We need the top half of the cage round a palm-sized flying toy. It keeps hands off four rotors and lets their air through.

Datum: the toy's centre axis, at the seam with the lower half.
- The lower rim is 57.5 mm in radius, with eight pads about 10 mm wide, one every 45° from the front. Between them lie half-slots, 34 mm long, which your part completes.
- On the diagonals, at radius 54 mm, 1.4 mm tapping screws rise to +3.8 mm through 1.7 mm holes.
- At front, rear and sides, at the same radius, are holes 2.3 mm wide and 2.5 mm deep.
- The rotors stand on the diagonals at radius 30.4 mm, sweep 38 mm and reach +3.1 mm.

Height limit: 29 mm. A catching palm presses 10 N on the middle, and the toy gets dropped. Every gram costs flight time. Shop photos show it first. 200,000 a year.

Start with the palm. Four flat ribs, 3.3 × 1 mm and 44 mm long, would see 2.5 N × 44 / 2 = 55 N·mm each, or 100 MPa, over twice what ABS bears. So the cage is a dome 19.5 mm high that works as an arch; a press test must confirm it.

ABS is tough and takes lacquer. At this volume it is injection moulded in a plain two-plate tool, so all 72 windows open upward with 0.7° of draft. The wall is 1 mm, for weight. Veins 1.4 to 2.1 mm wide tie the main ribs together and leave the rest open to the air. A plain disc, 22.4 mm across, takes the palm.

The cage must stop a finger as well as a palm. Left whole, the 16 outer windows would pass a fingertip 10 mm thick, and the blade tips turn less than 10 mm below. So one more vein, 1.6 mm wide at its root and 1.8 mm at the rim, splits each of them, 10° from the vein between them. At the rim that is 9.8 mm, or 8.0 mm clear. The other halves are close to triangles of 13 × 13 × 17 mm, in which a circle of 7.8 mm fits. So none passes the 8.6 mm finger probe used on toys for children over three. The 16 veins add 0.4 g.

Behind the diagonal pads, bosses with 1.1 mm pilot holes, 4.5 mm deep, take the screws. Behind the other four, 2 mm pegs locate the cage. They are chamfered at the tip and too thick for the lower half's screw holes, so a cage turned by 45° won't seat.

The part in CadQuery (millimetres):

```python
"""Upper cage; z = 0 lies on the centre axis, 30.5 mm below the seam."""

from math import atan2, cos, degrees, pi, radians, sin, tan
import cadquery as cq

RIM_R = 57.5
HEIGHT = 50
SEAM_Z = 30.5  # the two halves of the cage meet here
CAGE_WALL = 1
RIB_DRAFT = 0.7
AXES = (0, 90, 180, 270)  # main ribs
PAD_W = 10
SLOT_TOP_Z = 33.4
SLOT_BOTTOM_Z = 26.8
SLOT_CORNER = 2
UPPER_RING_TOP_Z = 35.4
BOSS_R = 54  # circle of the screws and pegs behind the pads
BOSS_D = 3.2
PEG_D, PEG_L = 2, 2.2  # too thick for the screw holes, so the cage seats only the right way round
DOME = [(2.5, HEIGHT), (28, 47.9), (50.5, 40.9), (RIM_R, SEAM_Z)]  # (radius, height): a flat crown, then three tangent arcs
DISC_R = 11.2
RIB_W = 3.3
WINDOW_CORNER = 0.45
STAR_ROOT, STAR_TIP = (11.8, 45), (20, 0)
VEIN_ROOT, INNER_FORK, OUTER_FORK, VEIN_END = (14.5, 22.5), (28, 22.5), (39.5, 22.5), (60, 22.5)
RIB_FORK, RIB_END, RIB_PAD_ROOT, RIB_PAD = (38.5, 0), (53, 0), (55, 0), (60, 0)
DIAGONAL_FORK, DIAGONAL_END, DIAGONAL_PAD = (38, 45), (53, 45), (60, 45)
RIB_SIDE_ROOT, RIB_SIDE_END = (43.7, 12.5), (60, 12.5)  # side veins split the outer windows, to keep fingers out
DIAGONAL_SIDE_ROOT, DIAGONAL_SIDE_END = (43.7, 32.5), (60, 32.5)
STRANDS = [  # from, to, width at the crown
    (STAR_ROOT, STAR_TIP, 1.6),
    (VEIN_ROOT, VEIN_END, 1.4),
    (RIB_SIDE_ROOT, RIB_SIDE_END, 1.4),
    (DIAGONAL_SIDE_ROOT, DIAGONAL_SIDE_END, 1.4),
    (INNER_FORK, RIB_FORK, 1.5),
    (INNER_FORK, DIAGONAL_FORK, 1.6),
    (OUTER_FORK, RIB_END, 1.7),
    (OUTER_FORK, DIAGONAL_END, 1.9),
    (STAR_ROOT, DIAGONAL_END, 1.7),
    (DIAGONAL_END, DIAGONAL_PAD, 3),
    (RIB_PAD_ROOT, RIB_PAD, 7.2),
]
SCREW_SEAT = 1.2
SCREW_L = 5
PILOT_D = 1.1


def polar(r, angle):
    return r * cos(radians(angle)), r * sin(radians(angle))


def turned(bodies, angles):
    """Copies of the bodies, turned about the vertical axis."""
    places = [cq.Location((0, 0, 0), (0, 0, 1), a) for a in angles]
    return cq.Workplane("XY").newObject([body.moved(place) for place in places for body in bodies])


def dome(inset=0):
    """The solid that the upper cage is cut from."""
    profile = cq.Workplane("XZ").moveTo(0, HEIGHT - inset).lineTo(DOME[0][0], HEIGHT - inset)
    lean = 0  # direction of the profile at the end of each arc
    for (r0, z0), (r1, z1) in zip(DOME, DOME[1:]):
        lean = 2 * atan2(z1 - z0, r1 - r0) - lean
        end = (r1 + inset * sin(lean), z1 - inset * cos(lean))
        profile = profile.tangentArcPoint(end, relative=False)
    return profile.lineTo(0, end[1]).close().revolve(360, (0, 0, 0), (0, 1, 0))


def rim_slots():
    """The eight slots between the pads, half in the cage and half in the frame."""
    length = 2 * (RIM_R * sin(pi / 8) - PAD_W / 2)
    slot = (
        cq.Workplane("XY", origin=(RIM_R - 7, 0, (SLOT_TOP_Z + SLOT_BOTTOM_Z) / 2))
        .box(9, length, SLOT_TOP_Z - SLOT_BOTTOM_Z, centered=(False, True, True))
        .edges("|X")
        .fillet(SLOT_CORNER)
    )
    return turned([slot.val()], [22.5 + 45 * k for k in range(8)])


def cage_windows():
    """The 72 windows of the lattice; they widen upward, for draft."""
    top = HEIGHT + 0.5
    eighth = (
        cq.Sketch()
        .polygon([(0, 0), (2 * RIM_R, 0), (2 * RIM_R, 2 * RIM_R), (0, 0)])
        .circle(RIM_R, mode="i")
        .circle(DISC_R, mode="s")
        .rect(4 * RIM_R, RIB_W, mode="s")
    )
    for start, end, width in STRANDS:
        a, b = cq.Vector(*polar(*start)), cq.Vector(*polar(*end))
        way = b - a
        eighth = eighth.push([(a + b) * 0.5]).slot(
            way.Length, width, angle=degrees(atan2(way.y, way.x)), mode="s"
        )
    eighth = eighth.reset().clean()

    draft = (top - UPPER_RING_TOP_Z) * tan(radians(RIB_DRAFT))
    windows = []
    for window in eighth:
        core = window.outerWire().offset2D(-WINDOW_CORNER)[0]
        upper = core.offset2D(WINDOW_CORNER)[0].moved(cq.Location((0, 0, top)))
        lower = core.offset2D(WINDOW_CORNER - draft)[0].moved(cq.Location((0, 0, UPPER_RING_TOP_Z)))
        windows.append(cq.Solid.makeLoft([upper, lower], True))
    quarter = windows + [window.mirror("XZ") for window in windows]
    return turned(quarter, AXES)


def cage_bosses():
    """The bosses behind the pads, drawn out into the wall."""
    return (
        cq.Workplane("XY", origin=(0, 0, SEAM_Z))
        .polarArray(BOSS_R + 2, 0, 360, 8)
        .slot2D(4 + BOSS_D - 0.2, BOSS_D - 0.2)
        .extrude(10, taper=-RIB_DRAFT)
        .intersect(dome(CAGE_WALL / 2))
    )


def make_upper_cage():
    cage = dome().cut(dome(CAGE_WALL)).cut(rim_slots()).cut(cage_windows()).union(cage_bosses())
    seam = cq.Workplane("XY", origin=(0, 0, SEAM_Z))

    # pilot holes with a lead-in
    screws = seam.polarArray(BOSS_R, 45, 360, 4)
    cage = cage.cut(screws.circle(PILOT_D / 2).extrude(SCREW_L - SCREW_SEAT + 0.7))
    screws = cq.Workplane("XY", origin=(0, 0, SEAM_Z)).polarArray(BOSS_R, 45, 360, 4)
    cage = cage.cut(screws.circle(PILOT_D / 2 + 0.2).extrude(0.2, taper=45))

    # locating pegs
    pegs = (
        cq.Workplane("XY", origin=(0, 0, SEAM_Z))
        .polarArray(BOSS_R, 0, 360, 4)
        .circle(PEG_D / 2)
        .extrude(-PEG_L)
    )
    return cage.union(pegs).faces("<Z").edges().chamfer(0.3)


result = make_upper_cage()
```
